A carriage climbs a mast between two upright steel cheeks. Tie the cheeks together at their top edges, all round the mast, so that they can't spread.

Datum is the mast's centre, x across, y forward. The cheeks are 4 mm channels: webs with outer faces at x = ±110, from y = -52 to 52, and flanges turned inward. Through the middle pass a mast 100 mm square, rails out to x = ±78, and a chain back to y = -73. A motor cover on the carriage begins at y = 68. Behind the mast a second motor on the carriage comes forward to y = -93.5 at the height of the cheeks' top edges.

At the top of travel the piece also meets two rubber stops, 20 mm across, at x = ±97, y = 0, with 1.1 kN each. Outdoors; 100 a year.

Only a closed ring stops the cheeks from spreading and still lets the mast through. I cut it in one piece by laser from 8 mm S235, so no joint can open and nothing needs bending.

The opening is 174 mm wide and runs from y = -77 to 53. That leaves 9 mm beside the rails, 4 mm behind the chain and 3 mm in front of the mast. The outside reaches x = ±113, 3 mm past the cheeks, as a ledge for the weld. The front edge stops at y = 64, clear of the motor cover. The rear edge, at y = -92, clears the motor behind by only 1.5 mm, so set the collar in a jig for welding.

The side bars are 26 mm wide, from x = 87 to 113, so each rubber stop lands wholly on steel. Its centre is 11 mm from the cheek's web: 1.1 kN x 11 mm = 12 N m, little for 8 mm plate. The rear corners are cut off to follow the chain. Edges are tumbled before painting, since hands reach in here.

The model, in build123d:

```python
"""Collar."""

import math
from build123d import *

CHEEK_X = 110
COLLAR_T = 8


def outline(*corners):
    """A polygon; a third number rounds that corner."""
    points, runs = [Vector(c[0], c[1]) for c in corners], []
    for k, corner in enumerate(corners):
        p = points[k]
        if len(corner) == 2 or not corner[2]:
            runs.append((p,))
            continue
        a, b = (points[k - 1] - p).normalized(), (points[(k + 1) % len(points)] - p).normalized()
        half = math.acos(a.dot(b)) / 2
        reach, crown = corner[2] / math.tan(half), corner[2] / math.sin(half) - corner[2]
        runs.append((p + a * reach, p + (a + b).normalized() * crown, p + b * reach))
    with BuildSketch(mode=Mode.PRIVATE) as sketch:
        with BuildLine():
            for before, run in zip(runs[-1:] + runs, runs):
                if (run[0] - before[-1]).length > 1e-6:
                    Line(before[-1], run[0])
                if len(run) == 3:
                    ThreePointArc(*run)
        make_face()
    return sketch.sketch


def plane(along, where):
    """Sketches are drawn in (y, z) across x, in (x, z) across y, and in (x, y) across z."""
    return {"x": Plane.YZ.offset(where), "y": Plane.XZ.offset(-where), "z": Plane.XY.offset(where)}[along]


def pad(sketch, start, end, along="z", mode=Mode.ADD):
    extrude(plane(along, min(start, end)) * sketch, abs(end - start), dir=tuple(int(along == a) for a in "xyz"), mode=mode)


def cut(sketch, start, end, along="z"):
    pad(sketch, start, end, along, Mode.SUBTRACT)


with BuildPart() as piece:
    edge = CHEEK_X + 3
    pad(outline((-edge, -55, 10), (-65, -92, 20), (65, -92, 20), (edge, -55, 10), (edge, 64, 10), (-edge, 64, 10)), 0, COLLAR_T)
    cut(outline((-87, -45, 8), (-50, -77, 8), (50, -77, 8), (87, -45, 8), (87, 53, 8), (-87, 53, 8)), 0, COLLAR_T)

result = piece.part
```
